Design the inboard half of a hinge that lets a drone's rotor arm fold 90° down for transport. Datum: the plane where the halves meet is x = 0, the arm's axis is y = z = 0, inboard is -x.

Inboard it takes a carbon tube, 35 mm outside and 32 mm inside, cut to suit, with a glass ply over its end that keeps the carbon off metal, and a 4 mm blind rivet in each side at x = -48. The hinge pin is 6 mm, across the arm at x -7, z -27, in two pressed bushes 8 mm outside and 10 mm long. The other half's ears stand 24 mm apart, with a 1 mm friction washer inside each. At 90° its flat underside reaches x = 0 below z -34 and must stop there.

A latch hook 10 mm wide drops over a 4 x 18 mm pin at x -8, z 27.5; its nose reaches x -21 and down to z 24. An 11 mm cable sleeve passes through, over a guide ring 33.8 mm outside.

Thrust is 147 N upward, 398 mm beyond the pin; the arm's weight gives 5 N m downward, and 15 N m in a hard landing. Outdoors, with pesticide. 3,000 a year.

Thrust closes the joint, so the end face takes compression and the lug pulls on the pin. If the faces bear at the tube's axis, the pin sees 147 x 398 / 27 = 2.2 kN.

I mill it from 6061-T6 and anodise it against the spray. The sleeve is 39 mm outside with a 35.1 mm seat, 40 mm deep, for glue and the rivets. At the tube's end it carries 147 N x 411 mm = 60 N m, and 60,400 / 2,003 mm³ = 30 MPa, so a 1.95 mm wall is enough. The bore then narrows to 34 mm, which stops the tube and holds the guide ring.

The lug is 22 mm wide, filling the gap between the friction washers. It runs down to z -40, so its lowest 6 mm form the heel that stops the hanging arm. On top, an 18 mm rib holds the catch pin, with a 10.4 mm slot for the hook. Fillets of 5.5 mm blend lug and rib into the sleeve.

The model, in FreeCAD:

```python
"""Fold socket. The inner half. Its lug's heel stops the arm when it hangs."""

import math
import FreeCAD as App
import Part
from FreeCAD import Vector

SOCKET_D = 35.1
FOLD_L = 60
FOLD_SEAT = 40
SLEEVE_D, FOLD_HEAD_D, FOLD_BORE, FOLD_FILLET = 39, 40, 34, 5.5
PIVOT_R = 7
PIVOT_X, PIVOT_Z = -PIVOT_R, -FOLD_HEAD_D / 2 - PIVOT_R
LUG_W = 22
LUG_L = 15
LUG_Z = -40
RIB_W = 18
RIB_Z = 33
SLOT_W = 10.4
SLOT_Z = 22
RIVET_X = 48
RIVET_D = 4
BUSH_D = 8
CATCH_X = -8
LATCH_Z = 27.5
DOWEL_HOLE = 3.97


def rod(d, a, b):
    """A cylinder from a to b."""
    way = Vector(*b) - Vector(*a)
    return Part.makeCylinder(d / 2, way.Length, Vector(*a), way)


def fold_machining(body, way):
    """What both halves share: the tube's seat with its lead-in, the cable way, the rivets' holes and the latch's slot."""
    r, seat = SOCKET_D / 2, FOLD_L - FOLD_SEAT
    body = body.cut(rod(FOLD_BORE, (0, 0, 0), (way * FOLD_L, 0, 0)))
    body = body.cut(rod(SOCKET_D, (way * seat, 0, 0), (way * FOLD_L, 0, 0)))
    body = body.cut(Part.makeCone(r, r + 0.5, 0.5, Vector(way * (FOLD_L - 0.5), 0, 0), Vector(way, 0, 0)))
    body = body.cut(rod(RIVET_D + 0.1, (way * RIVET_X, -SLEEVE_D, 0), (way * RIVET_X, SLEEVE_D, 0)))
    return body.cut(Part.makeBox(2 * FOLD_L, SLOT_W, RIB_Z - SLOT_Z, Vector(-FOLD_L, -SLOT_W / 2, SLOT_Z)))


# The sleeve, the latch's rib on top and the lug below
head = rod(SLEEVE_D, (0, 0, 0), (-LUG_L, 0, 0))
rib = Part.makeBox(LUG_L, RIB_W, RIB_Z, Vector(-LUG_L, -RIB_W / 2, 0))
lug = Part.makeBox(LUG_L, LUG_W, -LUG_Z, Vector(-LUG_L, -LUG_W / 2, LUG_Z))
head = head.multiFuse([rib, lug]).removeSplitter()

# Where the rib and the lug leave the sleeve
roots = [
    e for e in head.Edges
    if abs(e.BoundBox.XLength - LUG_L) < 1e-3
    and abs(math.hypot(e.CenterOfMass.y, e.CenterOfMass.z) - SLEEVE_D / 2) < 1e-4
    and abs(e.CenterOfMass.z) > 1
]
head = head.makeFillet(FOLD_FILLET, roots)

# The rib's and the lug's back corners
for z, r in ((RIB_Z, 5), (LUG_Z, 8)):
    corner = Vector(-LUG_L, 0, z)
    head = head.makeFillet(r, [e for e in head.Edges if e.CenterOfMass.distanceToPoint(corner) < 1e-3])

body = head.fuse(rod(SLEEVE_D, (-FOLD_L, 0, 0), (-LUG_L, 0, 0))).removeSplitter()
body = fold_machining(body, -1)
body = body.cut(rod(BUSH_D, (PIVOT_X, -LUG_W, PIVOT_Z), (PIVOT_X, LUG_W, PIVOT_Z)))
body = body.cut(rod(DOWEL_HOLE, (CATCH_X, -RIB_W, LATCH_Z), (CATCH_X, RIB_W, LATCH_Z)))

result = body.removeSplitter()
Part.show(result)
```
